- Takes the drive from a servo's pinion to a thin shaft in a robot's wrist gearbox.
- Pinion: 33 teeth, module 2, 20° pressure angle, 14 mm wide, its axis 70 mm away.
- Shaft: 12 mm, with a 4 × 4 × 12 mm key whose middle is 7 mm ahead of the rear face of the pinion's teeth. A circlip bears on the wheel from behind, level with that face.
- Ahead, 16 mm from the same face, is a 12 × 21 × 5 mm ball bearing. The wheel must press on its inner ring only.
- The bearing sits in the end of a 28 mm tube that begins at the same plane and turns at another speed.
- 6 N m at the pinion, up to 2,630 rpm at the shaft, reversing all day in grease.
- 120 a year.

The centre distance fixes the teeth: 2 × 70 / 2 − 33 = 37, which makes the wheel 78 mm over the tips. Tooth force is only 6 N m / 0.033 m = 182 N, so a 14 mm face to match the pinion is ample. Wear from constant reversing decides the material: a case-hardening steel, turned as a blank and hobbed. The teeth are thinned by 0.1 mm for backlash.

The front face needs care. A flat wheel reaching the bearing would rub on the tube around it. So the teeth stop at 14 mm, and a 17 mm hub goes on for another 2 mm. It meets the inner ring, ends short of the outer ring's face, which begins at about 18 mm, and keeps the wheel's web 2 mm off the tube.

The bore is 12 mm, with a keyway 1.8 mm deep right through. In a closed hub that would leave too thin a wall: 0.7 mm over the middle of the keyway and 0.45 mm at its corners, which would break out through the chamfer at the front. Hardening would make this sliver brittle, and it could flake off into the grease. So the keyway is opened through the hub's edge, as a slot 4 mm wide and 2 mm deep, milled before hardening; the inner ring loses no support, as the keyway already reaches past its edge.

The model, in CadQuery:

```python
"""Turn wheel."""

import math
import cadquery as cq


def polar(radius, angle):
    return radius * math.cos(math.radians(angle)), radius * math.sin(math.radians(angle))


LEAD_IN = 0.5
KEY_W, KEY_T2 = 4, 1.8  # DIN 6885 A
MODULE, BACKLASH, GEAR_W = 2, 0.1, 14
TEETH = 37
BORE, NOSE, HUB_END = 12, 17, 16


def tip_diameter(teeth):
    return MODULE * (teeth + 2)


def flank(module, teeth, radii, backlash):
    """(radius, half angle of the tooth in degrees) on an involute of 20 degrees."""
    pressure = math.radians(20)
    base = module * teeth / 2 * math.cos(pressure)
    half = (math.pi / 2 - backlash / module) / teeth + math.tan(pressure) - pressure
    return [(r, math.degrees(half - math.tan(a := math.acos(min(base / r, 1))) + a)) for r in radii]


def tooth_gap(teeth):
    """A gap of a spur gear, on +x."""
    pitch, step = MODULE * teeth / 2, 180 / teeth
    root, tip = pitch - 1.25 * MODULE, pitch + MODULE + 0.2
    foot = pitch * math.cos(math.radians(20))
    side = flank(MODULE, teeth, [foot + (tip - foot) * f for f in (0, 0.15, 0.5, 1)], BACKLASH)
    lower = [polar(r, a - step) for r, a in side]
    upper = [polar(r, step - a) for r, a in reversed(side)]
    return (
        cq.Workplane("XY")
        .moveTo(*polar(root, side[0][1] - step))
        .lineTo(*lower[0])
        .spline(lower[1:], includeCurrent=True)
        .lineTo(*upper[0])
        .spline(upper[1:], includeCurrent=True)
        .lineTo(*polar(root, step - side[0][1]))
        .close()
        .extrude(GEAR_W)
    )


tip_r, nose_r, bore_r = tip_diameter(TEETH) / 2, NOSE / 2, BORE / 2

# half section, with a lead-in on each standing edge
blank = (
    cq.Workplane("XZ")
    .polyline([
        (tip_r - LEAD_IN, 0),
        (tip_r, LEAD_IN),
        (tip_r, GEAR_W - LEAD_IN),
        (tip_r - LEAD_IN, GEAR_W),
        (nose_r, GEAR_W),
        (nose_r, HUB_END - LEAD_IN),
        (nose_r - LEAD_IN, HUB_END),
        (bore_r + LEAD_IN, HUB_END),
        (bore_r, HUB_END - LEAD_IN),
        (bore_r, LEAD_IN),
        (bore_r + LEAD_IN, 0),
    ])
    .close()
    .revolve(360, (0, 0, 0), (0, 1, 0))
)

gap = tooth_gap(TEETH).val()
gaps = (
    cq.Workplane("XY")
    .polarArray(0, 180 / TEETH, 360, TEETH)
    .eachpoint(lambda loc: gap.moved(loc))
)

keyway = cq.Workplane("XY").box(bore_r + KEY_T2, KEY_W, HUB_END, centered=(False, True, False))
# the keyway is open through the hub's edge, where its wall would be a sliver; milled before hardening
slot = (
    cq.Workplane("XY", origin=(0, 0, GEAR_W))
    .box(nose_r + 1, KEY_W, HUB_END - GEAR_W, centered=(False, True, False))
)

result = blank.cut(gaps).cut(keyway).cut(slot)
```
